This link joins a robot's elbow to its first wrist joint, 230 mm away, takes 70 N m at the elbow and lets wires turn the corner inside it; 800 a year. From the point where the elbow axis (x) meets the link's own line (z), the elbow's 84.9 mm spigot ends at x = 40.5 mm, with eight M3 radial threads and a 3 mm pin at x = 45 mm, on the side away from the wrist, and a ring at x = 50 mm limits the link. A rubber band, 9 mm wide on a 91 mm seat, hides the screws of this seam, and the elbow's zero mark faces +y when the arm is straight. The wrist housing offers a 67 mm socket from z = 174 mm to a ledge at 183 mm, with six M3 radial screws at z = 178.5 mm and a 3.1 mm slot for a 3 mm pin on the elbow's side. The upper arm, 73 mm thick and 93 mm at its elbow end, swings past at x = 111 mm, and people stand close by.

Mass here hangs on elbow and shoulder, so the link is a thin shell. A356 cast in a metal die round a sand core gives the hollow corner in one piece; both ends are then milled.

The tube is 54 mm outside with a 3.2 mm wall. At 70 N m the stress is 70,000 / 6,130 = 11 MPa, so casting thickness and stiffness set the wall, not strength. It also leaves 111 − 36.5 − 27 = 47.5 mm to the upper arm's tube, and 111 − 46.5 − 27 = 37.5 mm to its thicker elbow end.

The elbow is half an ellipsoid, 93 mm across, blended into the tube with a 10 mm radius. It has no corner to hurt anyone and gives the wires a wide bend. Left sharp, the edge they turn round, where the tube's bore meets the dome's room at x = 23.8 mm and z = 43 mm, would chafe them as the elbow moves. So the core rounds it by 3 mm, which leaves 7 mm of wall there. Its open side ends in a collar, 91 mm outside and 85 mm inside, for the elbow's spigot.

At the wrist the tube flares to 75 mm and ends in a 66.9 mm spigot. Its wall is 7.5 mm, enough for the M3 threads.

CAD program (CadQuery, mm):

```python
"""Forearm."""

import cadquery as cq

FOREARM = 230  # J3 to J4
FOREARM_STEP = 111  # the forearm's centre line back from the upper arm's
FORE_TUBE, FORE_WALL = 54, 3.2
FORE_COLLAR, FORE_FLARE = 7, 8
DOME_ROOT, DOME_TIP, DOME_BLEND = 30, -29, 10  # the round elbow: its ends beside the forearm's line, its blend into the tube
WIRE_ROUND = 3  # where the tube's bore meets the dome's room: the wires turn round this edge
LEAD = 0.5  # lead-in of bores, pilots and shaft ends
TIGHT = 0.02  # on a pressed pin or pilot; half of it on a bearing seat, k5
CLEAR = {2: 2.4, 2.5: 2.9, 3: 3.4, 4: 4.5, 6: 6.6}
SUNK_HEAD = 2.24  # ISO 10642, times the thread
BAND_T = 1.5
SEAM_GAP, SEAM_SLIP = 0.5, 0.08  # from the collar's mouth to the shoulder or the wear ring, and off the spigot
ZERO_DOT, ZERO_DEPTH, ZERO_OFF = 2, 0.5, 4  # a dot on each side of the seam: they meet at the joint's zero
HEAD_SINK = 0.2
LEDGE = 2.5  # the spigot stops on it
DOWEL, DOWEL_LEN, DOWEL_OUT, DOWEL_SLOT, SLOT_PAST = 3, 8, 2.5, 3.1, 2  # clocks the seam


class Joint:
    """One size of joint. Its z runs along the axis toward the cap, from where the branch (along x) crosses it."""

    def __init__(self):
        self.neck = self.barrel - 1  # branch and link ends
        self.collar = self.barrel - 2 * BAND_T


class ElbowJoint(Joint):
    """J3."""
    barrel, front, band = 94, 66, 9
    socket, seam_screws, seam_screw = 85, 8, 3


class WristJoint(Joint):
    """J4, J5 and J6."""
    barrel, branch, band = 76, 51.5, 9
    socket, seam_screws, seam_screw = 67, 6, 3


ELBOW = ElbowJoint()
WRIST = WristJoint()


def turned(*corners):
    """Solid about z, its half section through corners (diameter, z)."""
    half = cq.Workplane("XZ").polyline([(d / 2, z) for d, z in corners]).close()
    return half.revolve(360, (0, 0, 0), (0, 1, 0))


def seam_angles(j):
    return [(k + 0.5) * 360 / j.seam_screws for k in range(j.seam_screws)]


def socket_cut(j):
    """What is cut from a neck to make the collar of a seam; z = 0 is the middle of the band, the mouth looks to +z."""
    half = j.band / 2
    cut = turned((j.collar, -half), (j.barrel + 2, -half), (j.barrel + 2, half + 1), (j.collar, half + 1))
    cut = cut.union(turned((0, -half), (j.socket, -half), (j.socket, half - LEAD), (j.socket + 4 * LEAD, half + LEAD), (0, half + LEAD)))
    head = SUNK_HEAD * j.seam_screw
    top, sink, shank = j.collar / 2 + HEAD_SINK, head / 2 + 2 * HEAD_SINK, CLEAR[j.seam_screw] / 2
    screw = (
        cq.Workplane("XZ")
        .polyline([(top, 0), (top, sink), (top - sink + shank, shank), (top - head, shank), (top - head, 0)])
        .close()
        .revolve(360, (0, 0, 0), (1, 0, 0))
    )
    for angle in seam_angles(j):
        cut = cut.union(screw.rotate((0, 0, 0), (0, 0, 1), angle))
    slot = cq.Workplane("XY").box(j.band, DOWEL_SLOT, j.band, centered=(True, True, False))
    return cut.union(slot.translate((j.socket / 2, 0, -SLOT_PAST)))


def spigot_holes(j, depth):
    """The radial threads and the dowel hole of a seam's spigot."""
    holes = cq.Workplane("YZ", origin=(j.socket / 2 + DOWEL_OUT, 0, 0)).circle(DOWEL / 2 - TIGHT / 2).extrude(-DOWEL_LEN)
    thread = cq.Workplane("YZ", origin=(j.socket / 2 + 1, 0, 0)).circle(j.seam_screw / 2).extrude(-(depth + 1))
    for angle in seam_angles(j):
        holes = holes.union(thread.rotate((0, 0, 0), (0, 0, 1), angle))
    return holes


def spigot_thread(j):
    return 2 * j.seam_screw + 1


def spigot_bore(j):
    return j.socket - 2 * spigot_thread(j) - 1


FORE_SOCKET = cq.Location((FOREARM_STEP - ELBOW.front, 0, 0), (0, 90, 0))
FORE_SPIGOT = (0, 0, FOREARM - WRIST.branch)
FORE_END = FOREARM - WRIST.branch + WRIST.band / 2
FORE_SHOULDER = FORE_END - WRIST.band - SEAM_GAP
FORE_MOUTH = FOREARM_STEP - ELBOW.front + ELBOW.band / 2
FORE_DOT = (FORE_MOUTH - ELBOW.band - ZERO_OFF / 2, ELBOW.neck / 2, 0)
MEETING = "not (%LINE or %CIRCLE or %ELLIPSE)"  # the curve where the dome meets the tube


def dome(wall, *corners):
    """The round elbow about x, less a wall: half an ellipsoid, and the corners (diameter, x) that follow it."""
    half = (
        cq.Workplane("XZ")
        .moveTo(DOME_TIP + wall, 0)
        .ellipseArc(DOME_ROOT - DOME_TIP - wall, ELBOW.neck / 2 - wall, 180, 270)
    )
    for d, x in corners:
        half = half.lineTo(x, -d / 2)
    return half.lineTo(corners[-1][1], 0).close().revolve(360, (0, 0, 0), (1, 0, 0))


def forearm_skin():
    knee, spigot = FORE_SHOULDER - FORE_COLLAR, WRIST.socket - SEAM_SLIP
    tube = (
        turned(
            (0, 0), (FORE_TUBE, 0), (FORE_TUBE, knee - FORE_FLARE), (WRIST.neck, knee), (WRIST.neck, FORE_SHOULDER),
            (spigot, FORE_SHOULDER), (spigot, FORE_END - LEAD), (spigot - 2 * LEAD, FORE_END), (0, FORE_END),
        )
        .edges(cq.selectors.NearestToPointSelector((0, 0, knee - FORE_FLARE))).fillet(8)
        .edges(cq.selectors.NearestToPointSelector((0, 0, knee))).fillet(7)
    )
    return dome(0, (ELBOW.neck, FORE_MOUTH)).union(tube).edges(MEETING).fillet(DOME_BLEND)


def forearm_room(past=1):
    knee, bore = FORE_SHOULDER - FORE_COLLAR, FORE_TUBE - 2 * FORE_WALL
    ledge, throat = FORE_MOUTH - ELBOW.band, ELBOW.socket - 2 * LEDGE
    tube = turned(
        (0, 0), (bore, 0), (bore, knee - FORE_FLARE + 2), (spigot_bore(WRIST), knee),
        (spigot_bore(WRIST), FORE_END + past), (0, FORE_END + past),
    )
    return dome(FORE_WALL, (throat, ledge - 3), (throat, FORE_MOUTH + past)).union(tube).edges(MEETING).fillet(WIRE_ROUND)


result = (
    forearm_skin()
    .cut(forearm_room())
    .cut(cq.Workplane(obj=socket_cut(ELBOW).val().moved(FORE_SOCKET)))
    .cut(spigot_holes(WRIST, spigot_thread(WRIST) + 1.5).translate(FORE_SPIGOT))
    .cut(cq.Workplane("XZ", origin=FORE_DOT).circle(ZERO_DOT / 2).extrude(ZERO_DEPTH))
)
```
